Design a spring contact for a mower's charging box. Two go into each machine, left and right, so 60,000 a year. It passes 2.5 A at 21 V and lives in damp, dusty air, with several dockings a day. I want at least 2 N on the plate.

Measure outward from the fixing screw's axis and forward from the box's back wall. The screw is 3.9 mm, with a head 7.4 mm across. The dock's tongue slides in from ahead, its contact plate 6 mm outward of the screw; its tip stops 14 mm from the back wall, and its last 10 mm taper inward by 9 mm. The box's side wall is 14 mm outward, and its mouth 39.5 mm forward. Toward the middle, the back wall is free for 19 mm from the screw. A 2.2 mm wire arrives from there and is soldered on.

The plate passes sideways, so the contact is a leaf beside it that is pushed outward. I blank it from phosphor bronze, 0.6 × 12 mm, form it on a multi-slide and plate it with nickel against wear and damp.

The foot lies on the back wall, with a 4.4 mm hole for the screw and a 2 mm eye for the wire, 11 mm toward the middle. Then the strip turns forward, leans inward by 22° and turns out again. The crest stands 4 mm outward of the screw and 29.5 mm forward, past the tongue's taper, so the plate pushes it out by 2 mm. The flared end leads the tongue in.

The leaf stands 28 mm free above its first bend. That bend and the foot beyond the screw's head flex too, so it gives about 2.3 N/mm, or 4.6 N with the tongue centred. The stress at its root stays near 180 MPa, low for spring bronze. A tongue held more than 1.1 mm off centre leaves less than 2 N on one side, and at 2 mm that side loses contact. The crest can't stand further inward, as the screw's head must pass it. So I ask the dock's designer to let the tongue float sideways, for the two leaves to centre it: by 10 mm each way, as the flared ends catch its tip up to 10 mm off, and with no more than 4 N of drag. Half the drag comes off one leaf, which keeps 4.6 − 2 = 2.6 N. A 0.5 mm strip would start from 2.6 N, and 1.2 N of drag, little for a slide in dusty air, would bring it down to 2 N. Bends have an inside radius of 1.2 mm. Both sides use the same piece.

The part in OpenSCAD (millimetres):

```openscad
// Charging contact. A leaf that is screwed down by its foot and bears on the side of the dock's tongue.

$fn = 96;
eps = 0.01;

CLEAR = 4.4;
CONTACT_T = 0.6;  // stiff enough to centre the dock's floating tongue against 4 N of drag
CONTACT_W = 12;

CONTACT_FOOT = [-15, 11.5];
CONTACT_BEND_R = 1.2;
SOLDER_EYE = [-11, 0];
SOLDER_EYE_D = 2;
CONTACT_LEGS = [[90, 10], [22, 18], [-44, 8]];  // each bend's angle and the straight after it

function ahead(heading) = [cos(heading), sin(heading)];
function left(heading) = [-sin(heading), cos(heading)];

// The leaf's middle line from a bend onward, as [point, heading] pairs.
function path(here, heading, i = 0) =
    i == len(CONTACT_LEGS) ? [[here, heading]] :
    let (
        angle = CONTACT_LEGS[i][0],
        straight = CONTACT_LEGS[i][1],
        r = sign(angle) * (CONTACT_BEND_R + CONTACT_T / 2),
        centre = here + r * left(heading),
        steps = ceil($fn * abs(angle) / 360),
        turned = heading + angle,
        end = centre - r * left(turned)
    )
    concat(
        [for (k = [0 : steps])
            let (a = heading + angle * k / steps)
            [centre - r * left(a), a]],
        path(end + straight * ahead(turned), turned, i + 1)
    );

module leaf_profile() {
    line = concat(
        [[[CONTACT_FOOT[0], CONTACT_T / 2], 0]],
        path([CONTACT_FOOT[1] - CONTACT_BEND_R - CONTACT_T, CONTACT_T / 2], 0)
    );
    polygon(concat(
        [for (p = line) p[0] - left(p[1]) * CONTACT_T / 2],
        [for (i = [len(line) - 1 : -1 : 0]) line[i][0] + left(line[i][1]) * CONTACT_T / 2]
    ));
}

module foot_hole(at, d) {
    translate([at[0], at[1], -eps])
        cylinder(d = d, h = CONTACT_T + 2 * eps);
}

difference() {
    rotate([90, 0, 0])
        linear_extrude(height = CONTACT_W, center = true)
            leaf_profile();
    foot_hole([0, 0], CLEAR);
    foot_hole(SOLDER_EYE, SOLDER_EYE_D);
}
```
